- Closes the dust room of a robot vacuum's pull-out box and holds the filter down. The owner lifts it off with a thumb.
- Datum: centre of the box's front face, at the rim; y to the rear, z up, mm.
- Room inside the walls: x -55 to 76, y 2 to 48.3. A fixed lid adjoins at x -55, x 76 and y 48.3.
- The filter's rim lies at z -8.9. A grip on it reaches z -0.5 in the middle.
- Clean air leaves through the front wall: x 32 to 74, z -8.6 to -2.3.
- A foam ring, 2 x 2, sits under the rim against the walls and needs a gap of 1.45.
- The robot's shell passes 2.5 above the rim; a wall stands 3.4 ahead of the box.
- A foam gasket on that wall, x 27 to 79 and z -13.1 to 2.2, presses on the box's front round the air's way out, and on this lid's front edge. The lip must keep clear of it.
- Suction under the lid of up to 3,000 Pa. 60,000 a year.

Suction pulls this lid shut, with about 0.003 MPa x 5,560 mm² = 17 N, so it needs no catch. Across the 46 mm span that bends a 2 mm ABS plate with only about 1 MPa.

A skirt does two jobs. It stands 1.45 mm inside the walls, so the foam ring is squeezed between them. It reaches down 8.9 mm to press on the filter's rim. It is 1.3 mm thick.

At the front, from x 29 outward, the skirt would block the air's way out. There it is cut away up to 2.2 mm below the plate, just enough to keep backing the foam.

For the thumb, a lip 40 mm wide stands 2.4 mm ahead of the box, 1 mm clear of the wall there. The front edges are bevelled so that the box slides under the shell without catching. The plate has 0.2 mm of play to its neighbour. It is injection moulded and gated on the lip's free edge.

CAD program (FreeCAD, mm):

```python
"""Dust lid. Its skirt carries a seal and holds the filter down; a thumb lifts it by the lip at its front.
The origin is the robot's, on the floor: the brief's datum lies at (0, BOX_Y, BOX_Z)."""

import math
import FreeCAD as App
import Part
from FreeCAD import Vector

WALL = 2
SEAM = 0.2
DRAFT = 0.6
BOX_Y = 81.2
BOX_Z = 70.4
DUST_X, DUST_Y, FILTER_Z = (-55, 76), 129.5, (52.5, 61.5)
SEAL, SEAL_GAP = 2, 1.45  # the square foam ring round filter and lid, and the gap that it is squeezed into
OUTLET_X = (32, 74)


def rect(x0, x1, y0, y1, r, z):
    """A rectangular wire at height z, its corners rounded by r."""
    if r == 0:
        return Part.makePolygon([Vector(x0, y0, z), Vector(x1, y0, z), Vector(x1, y1, z),
                                 Vector(x0, y1, z), Vector(x0, y0, z)])
    up = Vector(0, 0, 1)
    return Part.Wire([
        Part.makeLine(Vector(x0 + r, y0, z), Vector(x1 - r, y0, z)),
        Part.makeCircle(r, Vector(x1 - r, y0 + r, z), up, 270, 360),
        Part.makeLine(Vector(x1, y0 + r, z), Vector(x1, y1 - r, z)),
        Part.makeCircle(r, Vector(x1 - r, y1 - r, z), up, 0, 90),
        Part.makeLine(Vector(x1 - r, y1, z), Vector(x0 + r, y1, z)),
        Part.makeCircle(r, Vector(x0 + r, y1 - r, z), up, 90, 180),
        Part.makeLine(Vector(x0, y1 - r, z), Vector(x0, y0 + r, z)),
        Part.makeCircle(r, Vector(x0 + r, y0 + r, z), up, 180, 270),
    ])


def prism(x0, x1, y0, y1, r, z0, z1, draft_angle=DRAFT):
    """The rectangle, true to size at z0, drawn out to z1; its walls lean in by the draft on the way."""
    base = rect(x0, x1, y0, y1, r, z0)
    if draft_angle == 0:
        return Part.Face(base).extrude(Vector(0, 0, z1 - z0))
    d = abs(z1 - z0) * math.tan(math.radians(draft_angle))
    end = rect(x0 + d, x1 - d, y0 + d, y1 - d, r - d if r else 0, z1)
    return Part.makeLoft([base, end], True, True)


def dust_plan(grow=0):
    return DUST_X[0] - grow, DUST_X[1] + grow, BOX_Y + WALL - grow, DUST_Y + grow, max(3 + grow, 0.5)


def lead_in(y):
    """The bevel on a lid's front edge, which finds the way under the top shell."""
    profile = Part.makePolygon([
        Vector(-200, y - 0.1, BOX_Z + 0.8),
        Vector(-200, y + 3, BOX_Z + WALL + 0.05),
        Vector(-200, y - 0.1, BOX_Z + WALL + 0.05),
        Vector(-200, y - 0.1, BOX_Z + 0.8),
    ])
    return Part.Face(profile).extrude(Vector(400, 0, 0))


lid = prism(DUST_X[0] + SEAM, DUST_X[1] - SEAM, BOX_Y, DUST_Y - SEAM, 3, BOX_Z, BOX_Z + WALL, 0)
lid = lid.cut(lead_in(BOX_Y))

lip = prism(-30, 10, BOX_Y - 2.4, BOX_Y + 6, 2, BOX_Z, BOX_Z + WALL, 0)
lip = lip.cut(lead_in(BOX_Y - 2.4))
lid = lid.fuse(lip).removeSplitter()

# The skirt thins downwards: its inner walls lean outwards
skirt = prism(*dust_plan(-SEAL_GAP), BOX_Z, FILTER_Z[1])
skirt = skirt.cut(prism(*dust_plan(-SEAL_GAP - 1.3), BOX_Z, FILTER_Z[1], -DRAFT))
lid = lid.fuse(skirt).removeSplitter()

outlet = prism(OUTLET_X[0] - 3, 90, 0, BOX_Y + 9, 0, FILTER_Z[1] - 1, BOX_Z - SEAL - 0.2)
lid = lid.cut(outlet)

result = lid.removeSplitter()
Part.show(result)
```
